Power leaves a bag sealer's housing for its conveyor through a short shaft, whose two ball bearings (12 x 28 x 8 mm) need a housing in a 4 mm steel plate with a 38 mm hole and three M4 threads on a radius of 24 mm. Measured back from the plate's front face, the shaft's shoulder is at 10 mm and a gear's hub begins at 28 mm, with its teeth 1 mm further back, so the bearings must fit between and nothing may reach past 28 mm. In front of the shoulder turns a fork of 22 mm diameter whose joint, 4 mm ahead of the plate, swings by up to 25 degrees and needs room all round; the gear's teeth push sideways with 118 N at 35 mm, and 3,000 housings are needed a year.

Two 8 mm bearings in 18 mm leave 2 mm, so a ledge of that thickness parts them, and each is pressed in against it from its own end. Their middles are only 10 mm apart. The rear one therefore carries 118 x 21 / 10 = 248 N, which is light for its size.

A plate of 4 mm can't hold both bearings, so they sit in a cup behind it. At 3,000 a year the cup is die-cast in A380, with draft. The two 27.98 mm seats and the pilot are machined afterwards, because a casting isn't accurate enough for press fits.

The 37.95 mm pilot centres the cup in the plate's hole, and a 4 mm flange with three ears takes the screws from behind. The front opening is 32.6 mm across at its mouth, about 5 mm clear of the fork all round, so the joint can swing partly inside the plate. At the rear the wall round the seat is 3.5 mm.

CAD program (CadQuery, mm):

```python
"""Take-off seat. z = 0 is the plate's front face and z points forward, so depths behind that face are negative."""

import math
import cadquery as cq

W_6001 = 8
SEAT_6001 = 27.98
LEAD_IN = 0.5
RELIEF_W = 1.3
RELIEF_DEEP = 0.2
DRAFT = 1.5
CORE_DRAFT = 3
CLEAR_M4 = 4.5
PLATE_T = 4
SEAT_HALF = 28
SEAT_PILOT = 38
GEAR_Y = SEAT_HALF
TAKE_OFF_EARS, TAKE_OFF_EAR_R, TAKE_OFF_SEATS = (30, 150, 270), 24, [(-9, -18), (-GEAR_Y, W_6001 - GEAR_Y)]
TAKE_OFF_D, TAKE_OFF_EAR_D, TAKE_OFF_BACK, TAKE_OFF_BOSS_D, TAKE_OFF_MOUTH, TAKE_OFF_EYE = 42, 10, PLATE_T + 4, 35, 32.6, 24


def polar(r, angle):
    return r * math.cos(math.radians(angle)), r * math.sin(math.radians(angle))


def around(centre, offsets):
    return [(centre[0] + a, centre[1] + b) for a, b in offsets]


def ring(r, angles):
    return [polar(r, a) for a in angles]


def turned(profile):
    """Revolves corners (diameter, z) about z."""
    points = [(d / 2, z) for d, z in profile]
    return cq.Workplane("XZ").polyline(points).close().revolve(360, (0, 0, 0), (0, 1, 0))


def eared(d, reach, angles, ear, start, end):
    """A drafted flange: a disc drawn out to a round ear at each angle."""
    lean = math.degrees(math.acos((d - ear) / 2 / reach))
    flange = cq.Workplane("XY", origin=(0, 0, start))
    for i, (angle, following) in enumerate(zip(angles, [*angles[1:], angles[0] + 360])):
        first, tip, last = around(polar(reach, angle), ring(ear / 2, [angle - lean, angle, angle + lean]))
        flange = flange.lineTo(*first) if i else flange.moveTo(*first)
        flange = flange.threePointArc(tip, last)
        first, middle, last = ring(d / 2, [angle + lean, (angle + following) / 2, following - lean])
        flange = flange.lineTo(*first).threePointArc(middle, last)
    return flange.close().extrude(end - start, taper=DRAFT)


def round_edge(body, d, r):
    """Fillets the circular edge of diameter d."""
    return body.edges("%CIRCLE").filter(lambda e: abs(e.radius() - d / 2) < 0.005).fillet(r)


(front, front_floor), (back, back_floor) = TAKE_OFF_SEATS
pilot = SEAT_PILOT - 0.05
neck = round(pilot) - 2 * RELIEF_DEEP

# The pilot with its relief, and the drafted boss behind the flange
boss = turned([
    (0, 2),
    (pilot - 2 * LEAD_IN, 2),
    (pilot, 2 - LEAD_IN),
    (pilot, RELIEF_W - PLATE_T),
    (neck, RELIEF_W - PLATE_T),
    (neck, -PLATE_T),
    (TAKE_OFF_BOSS_D + 2, -TAKE_OFF_BACK),
    (TAKE_OFF_BOSS_D, back),
    (0, back),
])
body = eared(TAKE_OFF_D, TAKE_OFF_EAR_R, TAKE_OFF_EARS, TAKE_OFF_EAR_D, -PLATE_T, -TAKE_OFF_BACK).union(boss)
body = round_edge(body, TAKE_OFF_BOSS_D + 2, 1)

# The mouth, the two seats with their lead-ins, and the eye between them
eye_end = TAKE_OFF_EYE - 2 * (front_floor - back_floor) * math.tan(math.radians(CORE_DRAFT))
cavity = turned([
    (0, 2),
    (TAKE_OFF_MOUTH, 2),
    (TAKE_OFF_MOUTH - 0.8, front),
    (SEAT_6001 + 2 * LEAD_IN, front),
    (SEAT_6001, front - LEAD_IN),
    (SEAT_6001, front_floor),
    (TAKE_OFF_EYE, front_floor),
    (eye_end, back_floor),
    (SEAT_6001, back_floor),
    (SEAT_6001, back + LEAD_IN),
    (SEAT_6001 + 2 * LEAD_IN, back),
    (0, back),
])
body = round_edge(body.cut(cavity), TAKE_OFF_MOUTH - 0.8, 0.8)

ear_holes = (
    cq.Workplane("XY", origin=(0, 0, -TAKE_OFF_BACK - 1))
    .pushPoints(ring(TAKE_OFF_EAR_R, TAKE_OFF_EARS))
    .circle(CLEAR_M4 / 2)
    .extrude(TAKE_OFF_BACK - PLATE_T + 2)
)
result = body.cut(ear_holes)
```
